Design the foot that fixes a round roof post, 15 mm in diameter, upright on the 6 mm middle deck of an indoor robot, where it stays in view. On the post's axis an M6 screw comes up from below, its 10 mm head lying in an 11 mm hole in the deck; round it the deck has four M3 threads on a 25 mm circle, reached from above. The post may bring down 300 N, and a blow on the robot pushes it sideways with 50 N at 129 mm above the deck; 1,500 feet are needed a year.

The sideways push is the real load: 50 N × 129 mm = 6.5 N m, trying to tip the foot off the deck. Over a 34 mm disc, with four screws on the given circle, the far screw sees about 130 N, which an M3 carries easily.

The diameter comes from the screw heads. At 5.5 mm across they stand 2.25 mm clear of the post and still bear fully inside the 1 mm chamfer of the rim.

The disc is 4 mm thick. A seat 1 mm deep and 15.15 mm wide centres the post, and 3 mm of metal remains for the M6 head to pull against. Since the foot is visible, I turn it from 303 stainless, which cuts freely and needs no coating, drill the screw holes in a jig, then tumble and polish it.

The model, in build123d:

```python
"""Post flange."""

import math
from build123d import *

CLEAR = {2.5: 2.9, 3: 3.4, 4: 4.5, 6: 6.6}
UPPER_POST_D = 15
POST_SEAT = 1
POST_PLAY = 0.15
FLANGE_D = 34
FLANGE_T = 4
FLANGE_PCD = 25
EDGE = 0.5  # half the rim's chamfer
UP = (Align.CENTER, Align.CENTER, Align.MIN)


def circle_of(pcd, count, start=0, at=(0, 0)):
    turns = [math.radians(start + 360 * k / count) for k in range(count)]
    return [(at[0] + pcd / 2 * math.cos(t), at[1] + pcd / 2 * math.sin(t)) for t in turns]


def rounds(spots, d, z0, z1, mode=Mode.ADD):
    """Upright cylinders at the spots."""
    with Locations(*[(x, y, min(z0, z1)) for x, y in spots]):
        Cylinder(d / 2, abs(z1 - z0), align=UP, mode=mode)


def holes(spots, d, z0, z1):
    rounds(spots, d, z0, z1, Mode.SUBTRACT)


def rims(part, *circles):
    """The circular edges about z with these (diameter, z)."""
    return [e for e in part.edges().filter_by(GeomType.CIRCLE) for d, z in circles
            if abs(2 * e.radius - d) < 0.001 and (e.arc_center - Vector(0, 0, z)).length < 0.001]


height = FLANGE_T

with BuildPart() as flange:
    Cylinder(FLANGE_D / 2, height, align=UP)
    chamfer(rims(flange, (FLANGE_D, height)), 2 * EDGE)
    holes([(0, 0)], CLEAR[6], 0, height)
    holes([(0, 0)], UPPER_POST_D + POST_PLAY, height - POST_SEAT, height)
    holes(circle_of(FLANGE_PCD, 4), CLEAR[3], 0, height)

result = flange.part
```
